A floor-cleaning robot carries a 400 g battery pack in a bay that opens downward, and this part keeps the pack from rattling against its cover. The pack is 135 mm long and 38 mm wide with 9 mm corner radii, so its top has a flat 20 mm wide; 1.4 mm above that flat lies the bay's smooth plastic roof, about 142 x 39 mm. When the owner turns the robot over, the pack's whole weight, 3.9 N, rests on the part. It stays dry, and 100,000 are needed a year.

The part has to fill a 1.4 mm gap that varies with two mouldings and a wrapped pack, so it must be soft and thicker than the gap. I use foam 2 mm thick, which is squeezed by 0.6 mm, or 30 percent, and still presses if the gap grows a little.

It is 18 mm wide, to stay on the pack's 20 mm flat and off the rounded corners, and 100 mm long, so that it steadies the pack along most of its length. Upside down it carries 3.9 N on 1,800 mm², about 2.2 kPa, which the chosen grade must give at that squeeze.

A plain rectangle can be cut from strip with a steel-rule die. The 2 mm corner radii leave no sharp tips to peel once it is stuck to the roof.

The part in build123d (millimetres):

```python
"""Battery pad. Presses the pack onto its cover."""

from build123d import *

DRAFT = 0.6


def rect(x0, x1, y0, y1, r=0):
    with BuildSketch() as sketch:
        with Locations(((x0 + x1) / 2, (y0 + y1) / 2)):
            if r:
                RectangleRounded(abs(x1 - x0), abs(y1 - y0), r)
            else:
                Rectangle(abs(x1 - x0), abs(y1 - y0))
    return sketch.sketch


def tapered(sketch, start, end, draft=DRAFT, on=Plane.XY):
    """The sketch, full size at start, extruded to end and narrowing by the draft."""
    solids = extrude(sketch, end - start, dir=(0, 0, 1), mode=Mode.PRIVATE).solids()
    if draft:
        neutral = Plane((0, 0, 0), z_dir=(0, 0, 1 if end > start else -1))
        solids = [s.draft([f for f in s.faces() if abs(f.normal_at().Z) < 0.5], neutral, draft) for s in solids]
    return [s.moved(on.location * Pos(0, 0, start)) for s in solids]


def plate(sketch, start, end, mode=Mode.ADD, on=Plane.XY):
    """A straight extrusion."""
    add(tapered(sketch, start, end, 0, on), mode=mode)


with BuildPart() as pad:
    plate(rect(-50, 50, -9, 9, 2), 0, 2)

result = pad.part
```
